Two of these close the long sides of a frame that carries a sliding carriage. Each joins a front plate to a cast root and stiffens the frame between them.

Datum: the back of the front plate's lip, at mid-height.

- The plate fills 0 to 12 mm and the root 498 to 544 mm.
- Both end in the same profile: 49.8 mm high at the plate and 49.9 mm at the root, with an outer flat 22.7 mm high and shoulders that slope in by 5.9 mm to top and bottom.
- M4 threads stand square to the middle of both shoulders, at 6, 506 and 536 mm.
- Inside, moving parts come within 30 mm of the profile's outer flat, and a lead that travels with them within 28 mm.
- Behind, a fixed box begins at 566 mm.
- Load: 60 N downward at the front end, with the root fixed.
- The frame is seen and touched daily.
- 800 a year.

The same section runs the whole length, so this is an extrusion, cut to 546 mm and drilled. It needs only six 4.5 mm holes.

The section is an open channel that wraps round the end profiles. Its flanges then bear on the plate and the root, and the screws only hold it there. The wall is 3 mm, which makes it 56 mm high outside. The flanges are 27 mm wide overall and stay clear of the moving parts.

The second moment of area is about 120,000 mm⁴. As a cantilever of 486 mm under 60 N, the beam sinks F·L³/3EI = 0.28 mm, and the stress is about 7 MPa.

6063-T6 extrudes cleanly and takes an even anodised finish. The section is symmetric about mid-height, so one part turned over serves both sides.

The part in FreeCAD (millimetres):

```python
"""Side beam, drawn in its place in the frame: the brief's datum is at x = -628, z = 0, the root lies toward +x, and the beam's outer face is y = 140."""

import FreeCAD as App
import Part
from FreeCAD import Vector
from math import hypot, sin, tan

CLEAR = {3: 3.4, 4: 4.5, 5: 5.5, 6: 6.6, 8: 9, 10: 11}
COLUMN_L = 124
OVERHANG = 570
FRAME_FRONT = -COLUMN_L / 2 - OVERHANG
FRONT_LIP = 4
FRAME_W, BEAM_H, BEAM_FLANGE, BEAM_FLAT, BEAM_FACET, BEAM_WALL = 280, 56, 27, 24, 7, 3
BEAM_FROM, BEAM_TO = FRAME_FRONT + FRONT_LIP, -82
BEAM_SCREWS_FRONT, BEAM_SCREWS_ROOT = (FRAME_FRONT + 10,), (-122, -92)
SIDES = (-1, 1)

FACET_RISE = (BEAM_H - BEAM_FLAT) / 2


def on_facets(xs, sides=SIDES):
    """Screw places in the middle of the side beams' slanted faces, each with the direction out of the face."""
    return [(Vector(x, side * (FRAME_W - BEAM_FACET) / 2, k * (BEAM_H + BEAM_FLAT) / 4), Vector(0, side * FACET_RISE, k * BEAM_FACET)) for side in sides for x in xs for k in SIDES]


def sunk(shape, places, d, depth):
    """Flat-bottomed holes, from each place down into the face."""
    return shape.cut([Part.makeCylinder(d / 2, depth, place, way * -1) for place, way in places])


def outline(x, corners):
    """A face at x through corners (y, z) or (y, z, radius)."""
    points = [Vector(x, corner[0], corner[1]) for corner in corners]
    bends = []
    for i, (point, (_, _, *radius)) in enumerate(zip(points, corners)):
        if radius:
            back = (points[i - 1] - point).normalize()
            ahead = (points[(i + 1) % len(points)] - point).normalize()
            half = back.getAngle(ahead) / 2
            reach = radius[0] / tan(half)
            middle = point + (back + ahead).normalize() * (radius[0] / sin(half) - radius[0])
            bends.append((point + back * reach, middle, point + ahead * reach))
        else:
            bends.append((point,))
    edges = []
    for bend, following in zip(bends, bends[1:] + bends[:1]):
        if len(bend) == 3:
            edges.append(Part.Arc(*bend).toShape())
        edges.append(Part.LineSegment(bend[-1], following[0]).toShape())
    return Part.Face(Part.Wire(edges))


def beam_face(inset=0, inner=FRAME_W / 2 - BEAM_FLANGE):
    """Corners (y, z) of the side beam's outside, or of a face that lies so far inside it."""
    slant = hypot(FACET_RISE, BEAM_FACET)
    knee = BEAM_FLAT / 2 - inset * (slant - FACET_RISE) / BEAM_FACET
    top = (FRAME_W / 2 - inset - BEAM_FACET * (BEAM_H / 2 - inset - knee) / FACET_RISE, BEAM_H / 2 - inset)
    return [(inner, -top[1]), (top[0], -top[1], 4 - inset / 2), (FRAME_W / 2 - inset, -knee, 8 - inset), (FRAME_W / 2 - inset, knee, 8 - inset), (*top, 4 - inset / 2), (inner, top[1])]


def side_beam_section():
    return outline(BEAM_FROM, beam_face() + beam_face(BEAM_WALL)[::-1])


def make_side_beam():
    beam = side_beam_section().extrude(Vector(BEAM_TO - BEAM_FROM, 0, 0))
    return sunk(beam, on_facets(BEAM_SCREWS_FRONT + BEAM_SCREWS_ROOT, (1,)), CLEAR[4], BEAM_WALL + 1)


result = make_side_beam()
Part.show(result)
```
